This stand carries the tilting head of a milling tailstock. Heights are from the table, depths from the T-slot's middle.

- Table: 14 mm DIN 650 slot, two M12 T-bolts, two keys 14 × 22 × 9 mm, 104 mm apart, 4 mm deep in the table, on M5 screws.
- Head: lies on a vertical face at depth 29 ±0.01 mm and comes down to height 37 mm.
- Two clamp bolts, 82.5 mm apart, 14.6 mm across flats, 16 kN each. The upper moves from 140.5 to 190.5 mm. Their 48 mm washers seat at depth 65 mm.
- Lift screw: vertical, depth 46 mm, 16 mm journal up to height 220 mm, held by two 4 mm pins, 14 mm apart at height 211 mm. Its block, 26 wide and 16 thick, reaches 14 mm above and 22 mm below the upper bolt.
- Load at height 165 mm, 135 mm ahead of the middle: 800 N along the slot, 500 N across.
- Chips and cutting fluid; brush and oil can only.
- 300 a year.

The base must hold a flat face 29 mm from the slot's middle while the cutter pushes 165 mm above the table. I chose a grey iron sand casting: foot, ribs and upright come in one piece, and 300 a year pays for a pattern.

The foot is 177 mm long, with its bolts 155 mm apart. Thrust and a sideways load together pull the front bolt with 800 × 165 / 166 + 500 × 165 / (2 × 38) = 1.9 kN, little for M12. The bolt slots open outwards, so T-bolts already in the table slide into them from each end.

Two ribs tie the foot to the upright. They also cover the key screws' 13 mm blind holes, for which the floor alone is too thin.

One 15 mm slot guides both clamp bolts and stops them turning. Behind it, a pocket 28 mm wide and 86 mm high gives the block its 50 mm of travel. It opens to the back for brush and oil, and the upper bolt's washer bridges it.

The sliding face is ground from the key groove, which sets the 29 mm directly.

The part in CadQuery (millimetres):

```python
"""Base."""

from math import radians, tan
import cadquery as cq

PITCH = {5: 0.8, 6: 1, 8: 1.25, 10: 1.5, 12: 1.75}  # ISO metric coarse
STOCK, DRAFT = 2.5, 1.2  # castings: machining stock, least draft
EDGE = 0.5
PIN = 4
FOOT_X, FOOT_FRONT, FOOT_BACK, FLOOR, BASE_PARTING = 88.5, -38, 77, 14, 35
PAD_X, PAD_FRONT, PAD_TOP = 63, -33, 19
HEEL = [(BASE_PARTING, FOOT_X, PAD_TOP - 0.5), (54, FOOT_X - 7, PAD_TOP - 2), (FOOT_BACK, 60, FLOOR)]  # y, half width, height
RIB_X, RIB_W, RIB_HIGH, RIB_LOW = 53, 11, 32, 21
FACE_Y, FACE_X, FACE_LOW = 29, 42, 39  # the machined face that the head slides on
WALL_FRONT, WALL_X, KNEE, SHOULDER_X, SHOULDER, CROWN_R, TOP = 32, 59.5, 82, 45, 214, 125, 220
WALL_BACK, SPINE_Y, SPINE_W, SPINE_LOW, SPINE_TOP, RUN_OUT_Y = 60, 65, 54, 36, 203, 48
GUSSET_X, GUSSET_W, GUSSET_TOP = 41, 10, 135
T_SLOT, BOLT_X = 14, 77.5  # DIN 650 T-slot 14, for M12 T-bolts
KEY_X = 52
GROOVE = 5
KEY_SCREW = 5
KEY_TAP = 10.5
KEY_DRILL = 13
SLOT_W = 15
PIVOT_Z, LOWER, RAISE = 177, 36.5, 13.5  # centre height 115 to 165 when level
LIFT_Y = 46
LIFT_JOURNAL = 16
KEEPER_X, KEEPER_DOWN = 7, 9  # two pins that run in the lift screw's groove
BLOCK_T = 16
BLOCK_UP = 14
BLOCK_DOWN = 22
POCKET_Y, POCKET_W, POCKET_R = LIFT_Y - BLOCK_T / 2 - EDGE, 28, 6
POCKET_LOW, POCKET_TOP = PIVOT_Z - LOWER - BLOCK_DOWN, PIVOT_Z + RAISE + BLOCK_UP
ARC_R = 82.5
SLOT_LOW, SLOT_TOP = PIVOT_Z - LOWER - ARC_R - 3, PIVOT_Z + RAISE + 6


def upright_plane(y, z=0):
    """The upright workplane at y, facing the front."""
    return cq.Workplane("XZ", origin=(0, y, z))


def outline(y, corners):
    """An upright wire at y from corners (u, v, radius)."""
    face = cq.Face.makeFromWires(cq.Wire.makePolygon([cq.Vector(u, y, v) for u, v, _ in corners], close=True))
    for u, v, radius in corners:
        if radius:
            at = cq.Vector(u, y, v)
            corner = min(face.Vertices(), key=lambda vertex: (vertex.Center() - at).Length)
            face = face.fillet2D(radius, [corner])
    return face.outerWire()


def both_sides(corners):
    return corners + [(-u, v, r) for u, v, r in corners[::-1] if u]


def inset(corners, less):
    """The corners of a convex outline, listed counterclockwise, with every side moved inward."""
    points = [cq.Vector(u, v, 0) for u, v, _ in corners]
    moved = []
    for i, (_, _, radius) in enumerate(corners):
        a = (points[i] - points[i - 1]).normalized()
        b = (points[(i + 1) % len(points)] - points[i]).normalized()
        p = points[i] + (b - a) * (less / a.cross(b).z)
        moved.append((p.x, p.y, radius - less if radius else 0))
    return moved


def lofted(wires):
    return cq.Workplane(obj=cq.Solid.makeLoft(wires, True))


def drafted(corners, start, y, angle=DRAFT, edge=0):
    """An upright outline drawn out from start to y with draft, its far edge rounded."""
    less = abs(y - start) * tan(radians(angle))
    part = lofted([outline(start, corners), outline(y, inset(corners, less))])
    if edge:
        part = part.faces(">Y" if y > start else "<Y").edges().fillet(edge)
    return part


def roots(part, y):
    """The edges where pads and ribs stand on the wall at y."""
    wall = part.faces("|Y").filter(lambda face: abs(face.Center().y - y) < 0.1).val()
    return part.newObject([edge for wire in wall.innerWires() for edge in wire.Edges()])


def blend(body, y, radius, half_width, low, high):
    """The fillet where a body runs into a wall at y; it fades out at the wall's edges."""
    part = body.union(upright_plane(y).rect(600, 600).extrude(-1))
    part = roots(part, y).fillet(radius)
    room = upright_plane(y, (low + high) / 2).rect(2 * half_width, high - low).extrude(radius + 1, taper=35)
    return part.intersect(room)


def drilled(at, d, depth, tap_depth):
    """The room of a tapped hole, drilled upward, with its point; d is the thread."""
    r = (d - PITCH[d]) / 2
    end = depth + (r - 0.05) * tan(radians(20))
    profile = [(0, 0), (d / 2, 0), (d / 2, tap_depth), (r, tap_depth), (r, depth), (0.05, end), (0, end)]
    return cq.Workplane("XZ", origin=at).polyline(profile).close().revolve(360, (0, 0, 0), (0, 1, 0))


def lean(length):
    return length * tan(radians(DRAFT))


def foot_section(y, rib_top):
    less = lean(BASE_PARTING - y)
    edge, floor, rib = FOOT_X - less, FLOOR - less, RIB_W / 2 - less / 1.1
    return outline(y, both_sides([(edge, -STOCK - lean(y - FOOT_FRONT), 0), (edge, floor, 0), (RIB_X + rib + 2, floor, 4), (RIB_X + rib - 0.5, rib_top, 4),
                                  (RIB_X - rib + 0.5, rib_top, 4), (RIB_X - rib - 2, floor, 5)]))


def base_casting():
    wall = both_sides([(WALL_X, 1, 0), (WALL_X, KNEE, 200), (SHOULDER_X, SHOULDER, 5), (0, TOP + 7, CROWN_R)])
    face = both_sides([(0, FACE_LOW - 4, 180), (FACE_X + 1, FACE_LOW + 4, 3), (FACE_X + 2, SHOULDER, 4), (0, TOP + 6.7, CROWN_R)])
    upright = drafted(wall, BASE_PARTING, WALL_BACK, edge=2.5)
    # spine for the clamp washers, and two gussets
    spine = both_sides([(SPINE_W / 2, SPINE_LOW, 8), (SPINE_W / 2, SPINE_TOP, 8)])
    upright = upright.union(drafted(spine, WALL_BACK, SPINE_Y + STOCK, 5))
    for x in (GUSSET_X, -GUSSET_X):
        ends = [(WALL_BACK, GUSSET_W / 2, GUSSET_TOP), (FOOT_BACK - 3, GUSSET_W / 2 - 1, FLOOR + 1)]
        upright = upright.union(lofted([outline(y, [(x - w, 8, 3), (x + w, 8, 3), (x + w, z, 3), (x - w, z, 3)]) for y, w, z in ends]))
    upright = roots(upright, WALL_BACK).fillet(3)
    upright = upright.union(drafted(wall, BASE_PARTING, WALL_FRONT, edge=2.5))
    upright = upright.union(drafted(face, BASE_PARTING, FACE_Y - STOCK, 2))

    # foot with two ribs that rise to the upright
    casting = lofted([foot_section(BASE_PARTING, RIB_HIGH), foot_section(FOOT_FRONT, RIB_LOW)])
    casting = casting.faces("<Y").edges().filter(lambda edge: edge.Center().z > FLOOR - 3).fillet(3)
    casting = casting.union(blend(casting, WALL_FRONT, 3.5, WALL_X - 3, 5, FACE_LOW))
    # bolting pads
    for side in (1, -1):
        corners = [(PAD_X - 6, 9), (FOOT_X, 9), (FOOT_X, PAD_TOP + STOCK + 1), (PAD_X + 2, PAD_TOP + STOCK + 1)]
        pad = (
            upright_plane(BASE_PARTING)
            .polyline([(side * x, z) for x, z in corners][::side])
            .close()
            .extrude(BASE_PARTING - PAD_FRONT, taper=DRAFT)
        )
        pad = pad.faces("<Y").edges().filter(lambda edge: abs(edge.startPoint().z - edge.endPoint().z) > 1).fillet(3.5)
        casting = casting.union(pad)
    # heel with its corners cut off
    sole = -STOCK - lean(BASE_PARTING - FOOT_FRONT)
    heel = lofted([outline(y, both_sides([(x, sole + lean(y - BASE_PARTING), 0), (x, z, 2)])) for y, x, z in HEEL])
    return casting.union(heel).union(upright)


# sole, top, sliding face, spine and pads
base = base_casting().intersect(cq.Workplane("XY").box(400, 400, TOP, centered=(True, True, False)))
base = base.cut(upright_plane(FACE_Y, (RIB_HIGH + TOP) / 2).rect(2 * SHOULDER_X, TOP - RIB_HIGH).extrude(5))
base = base.cut(upright_plane(SPINE_Y, (RIB_HIGH + TOP) / 2).rect(SPINE_W, TOP - RIB_HIGH).extrude(-5))
base = base.cut(
    cq.Workplane("XY", origin=(0, 0, PAD_TOP + 5))
    .pushPoints([(PAD_X + 14, 0), (-PAD_X - 14, 0)])
    .box(30, 2 * BASE_PARTING + 2, 10)
)
# key groove and bolt slots
base = base.cut(cq.Workplane("XY").box(2 * FOOT_X, T_SLOT, 2 * GROOVE))
base = base.cut(
    cq.Workplane("XY")
    .pushPoints([(FOOT_X, 0), (-FOOT_X, 0)])
    .slot2D(2 * (FOOT_X - BOLT_X) + T_SLOT, T_SLOT)
    .extrude(PAD_TOP)
)
for x in (KEY_X, -KEY_X):
    base = base.cut(drilled((x, 0, GROOVE), KEY_SCREW, KEY_DRILL, KEY_TAP))
# slot for both clamp bolts
base = base.cut(
    upright_plane(FACE_Y, (SLOT_LOW + SLOT_TOP) / 2)
    .slot2D(SLOT_TOP - SLOT_LOW + SLOT_W, SLOT_W, 90)
    .extrude(FACE_Y - SPINE_Y)
)
base = base.cut(
    upright_plane(RUN_OUT_Y, SLOT_LOW)
    .slot2D(2 * (SLOT_LOW - SPINE_LOW + 1) + SLOT_W, SLOT_W, 90)
    .extrude(RUN_OUT_Y - SPINE_Y)
)
# pocket for the lift block, open to the back, away from the cutter, for brush and oil can
base = base.cut(
    upright_plane(POCKET_Y, (POCKET_LOW + POCKET_TOP) / 2)
    .rect(POCKET_W, POCKET_TOP - POCKET_LOW)
    .extrude(POCKET_Y - SPINE_Y)
    .edges("|Y")
    .fillet(POCKET_R)
)
base = (
    base.copyWorkplane(cq.Workplane("XY", origin=(0, LIFT_Y, TOP)))
    .pushPoints([(0, 0)])
    .cskHole(LIFT_JOURNAL, LIFT_JOURNAL + 0.6, 90, TOP - POCKET_TOP + 1)
)
base = (
    base.copyWorkplane(upright_plane(FACE_Y))
    .pushPoints([(KEEPER_X, TOP - KEEPER_DOWN), (-KEEPER_X, TOP - KEEPER_DOWN)])
    .hole(PIN)
)

result = base
```
